Where the cable enters each motorized slide we need a cover that also takes the strain. If someone tugs the cable, the plugs inside must feel nothing.

It sits on the flat side of a 42 mm square module. Datum: the joint between motor and case, on the side's centre line, with x away from the motor, which ends at x = -31. The motor's socket and plug stand 4.8 mm off the side, 9.9 mm wide, between x = -28 and -17. Four loose cores enter the case through its side near x = 2. The round cable, 5.5 mm, leaves toward +x at y = -2.3, lying close to the side. It wears a crimped ferrule, 6.8 mm across and 4 mm long, and a soft rubber bend sleeve of 7.5 mm. M3 threads are at (3.5, -4.3) and (15, 4.3). The box must come off from outside for motor changes and survive wiping. Yearly need: 900.

The box must cover the motor's plug at one end and grip the cable at the other, so it runs from x = -31 to 21: 52 mm long, 16 mm wide and 11.5 mm high. I mill it from 6061 and anodise it black. All pockets open on one face, so one set-up cuts them and no mould is needed.

The plug's room is 9.5 mm deep under a 2 mm roof. A second room beside the first screw's boss lets the cores pass.

The strain relief is a 2 mm rib at x = 11.5. Its gap is 5.6 mm, which passes the cable but not the 6.8 mm ferrule behind it, so a tug ends in the box and its two screws. Beyond the rib, a groove 7 mm wide and deep squeezes the 7.5 mm sleeve by half a millimetre and holds it. The screws are countersunk from outside, with their heads under the surface.

The model, in build123d:

```python
"""Cable box. It lies with z = 0 on the module's side, and z points away from it.

The origin is the joint between motor and case, on the side's centre line.
"""

from build123d import *

Z = Vector(0, 0, 1)
CLEAR = {2: 2.4, 2.5: 2.7, 3: 3.4, 4: 4.5, 5: 5.5}  # clearance holes
CLOSE = 3.2  # the close clearance hole for M3
HEAD_CONE = {2.5: 5.5, 3: 6.3, 4: 8.4}  # cones of countersunk heads, carried on to the head's top: the countersink is cut to these
SUNK = 0.2  # a countersunk head lies so far under the face
BREAK = 0.4
FRONT_SHIELD, STACK, REAR_SHIELD = 9.5, 11.5, 10
MOTOR = FRONT_SHIELD + STACK + REAR_SHIELD
BOX_FROM, BOX_TO, BOX_HALF, BOX_HIGH, BOX_CORNER, BOX_ROOF = -MOTOR, 21, 8, 11.5, 1.5, 2
BOX_SCREWS = [(3.5, -4.3), (15, 4.3)]
CABLE, SLEEVE, SLEEVE_SQUEEZE, CABLE_Z = 5.5, 7.5, 0.5, -2.3
BOX_GRIP = SLEEVE - SLEEVE_SQUEEZE
BOX_ROOMS = [(BOX_FROM + 2, 0.8, -6.3, 6.3, 2.5), (-6, 11.5, -1.7, 6.3, 2.5)]  # they leave a boss for the first screw
FERRULE_LONG = 4
RIB_X = 11.5
RIB_THICK = 2
RIB_GAP = CABLE + 0.1
FERRULE_X = RIB_X - FERRULE_LONG
BOX_GROOVES = [((6.2, RIB_X, -6.3, 2, 1.2), BOX_GRIP + 0.2),  # each with its depth: for the ferrule, through the rib, for the sleeve
               ((FERRULE_X, BOX_TO, CABLE_Z - RIB_GAP / 2, CABLE_Z + RIB_GAP / 2, 1.2), (BOX_GRIP + RIB_GAP) / 2),
               ((RIB_X + RIB_THICK, BOX_TO + 6, CABLE_Z - BOX_GRIP / 2, CABLE_Z + BOX_GRIP / 2, 1.2), BOX_GRIP)]
HANGING = (Align.CENTER, Align.CENTER, Align.MAX)


def put(point, out):
    """The place at that point whose z points the way out."""
    return Plane(point, z_dir=out).location


def span(u0, u1, v0, v1, r=0, mode=Mode.ADD):
    """A rectangle between its limits, in the sketch at hand."""
    with Locations(((u0 + u1) / 2, (v0 + v1) / 2)):
        if r:
            RectangleRounded(u1 - u0, v1 - v0, r, mode=mode)
        else:
            Rectangle(u1 - u0, v1 - v0, mode=mode)


def drilled(mouths, out, d, depth, lead=0):
    with Locations(*[put(p, out) for p in mouths]):
        Cylinder(d / 2, depth, align=HANGING, mode=Mode.SUBTRACT)
        if lead:
            Cone(d / 2, d / 2 + lead, lead, align=HANGING, mode=Mode.SUBTRACT)


def countersunk(mouths, out, d, depth, hole=None):
    hole = hole or CLEAR[d]
    drilled(mouths, out, hole, depth, (HEAD_CONE[d] - hole) / 2 + SUNK)


with BuildPart() as box:
    with BuildSketch():
        span(BOX_FROM, BOX_TO, -BOX_HALF, BOX_HALF, BOX_CORNER)
    extrude(amount=BOX_HIGH)
    chamfer(box.edges().group_by(Axis.Z)[-1], BREAK)
    for pocket, depth in [*[(room, BOX_HIGH - BOX_ROOF) for room in BOX_ROOMS], *BOX_GROOVES]:
        with BuildSketch():
            span(*pocket)
        extrude(amount=depth, mode=Mode.SUBTRACT)
    countersunk([(x, y, BOX_HIGH) for x, y in BOX_SCREWS], Z, 3, BOX_HIGH, CLOSE)

result = box.part
```
